Design a holder for a cable socket behind the round circuit board of a robot's arm joint.

- Datum: the joint's axis, on the board's back.
- Two M3 screws that already clamp the board, at x 20.5, y 20.5 and -20.5, can be made longer to hold it.
- The socket's seat must lie 5 mm behind the board. The socket is 6 x 18 mm, centred at x 12, y 0, with M3 screws at y 12.5 and -12.5.
- The plug enters from the +x side. Its leads then turn down through an edge notch that starts at x 24 and is 12 mm wide.
- More leads come out of the board's central hole, 14 mm across, which must stay open.
- The holder goes into the arm with the joint's motor, through a bore of 64.1 mm round the axis.
- The plug is pushed and pulled by hand.
- 180 a year.

The two fixing screws are further out than the socket, and the leads need the space between them. So the holder is a cranked strip: from each foot it runs inward, steps across to the socket's screw, and joins the other half under the socket. The area toward the notch stays open.

The strip is 6 mm wide. Under the socket it begins 9 mm from the axis, 2 mm clear of the central hole. It is 3 mm thick, which gives an M3 screw six turns of thread without nuts. Two round feet, 2 mm high, make up the 5 mm and keep the strip off the board.

I mill it from 6061 plate. Inside corners have a radius of 3.2 mm, so an ordinary 6 mm cutter goes round the whole outline.

The feet and the strip's ends are cut back to a circle of 63 mm round the axis. Fully round, they would reach 29 + 3 = 32 mm from the axis, which is only 0.05 mm inside the bore, and the 3.4 mm screw holes let the holder shift by 0.2 mm, so it could jam. The cut leaves a gap of 0.35 mm after the shift, and 0.8 mm of wall outside the screw holes.

The model, in OpenSCAD:

```openscad
// Socket bridge. The joint's axis is z; the board's back lies at z -45.6, and behind it is toward -z.

$fn = 96;
eps = 0.01;

SHIELD_CIRCLE = 58;
BOARD_Z = -44;
BOARD_T = 1.6;
BRIDGE_Z = [-50.6, -47.6];
TRUNK_SCREWS = [[0, -12.5], [0, 12.5]];
BRIDGE_SOCKET = 12;
BRIDGE_D = 63;  // goes through a bore of 64.1, with room for the shift in the screw holes
CLEAR_3 = 3.4;
TAP_3 = 3;
STRIP_W = 6;
CORNER_R = 3.2;

BRIDGE_FEET = [for (a = [45, -45]) SHIELD_CIRCLE / 2 * [cos(a), sin(a)]];

screws = [for (p = TRUNK_SCREWS) p + [BRIDGE_SOCKET, 0]];
knees = [for (p = screws) [BRIDGE_FEET[0][0], p[1]]];
line = [BRIDGE_FEET[1], knees[0], screws[0], screws[1], knees[1], BRIDGE_FEET[0]];

module slot(p, q, width) {
    hull()
        for (c = [p, q])
            translate(c) circle(d = width);
}

// The strip through all points of the line, with its inside corners rounded.
module strip() {
    offset(r = -CORNER_R) offset(delta = CORNER_R)
        for (k = [0 : len(line) - 2])
            slot(line[k], line[k + 1], STRIP_W);
}

module slab(low, high) {
    translate([0, 0, low]) linear_extrude(high - low) children();
}

module drill(points, d, low, high) {
    for (p = points)
        translate([p[0], p[1], low - eps]) cylinder(d = d, h = high - low + 2 * eps);
}

module socket_bridge() {  // holds the cable socket behind the circuit board
    board_back = BOARD_Z - BOARD_T;
    difference() {
        intersection() {
            union() {
                slab(BRIDGE_Z[0], BRIDGE_Z[1]) strip();
                slab(BRIDGE_Z[1] - eps, board_back)
                    for (p = BRIDGE_FEET)
                        translate(p) circle(d = STRIP_W);
            }
            // cuts back the feet and the strip's ends
            slab(BRIDGE_Z[0] - 1, board_back + 1) circle(d = BRIDGE_D, $fn = 360);
        }
        drill(BRIDGE_FEET, CLEAR_3, BRIDGE_Z[0], board_back);
        drill(screws, TAP_3, BRIDGE_Z[0], BRIDGE_Z[1]);
    }
}

socket_bridge();
```
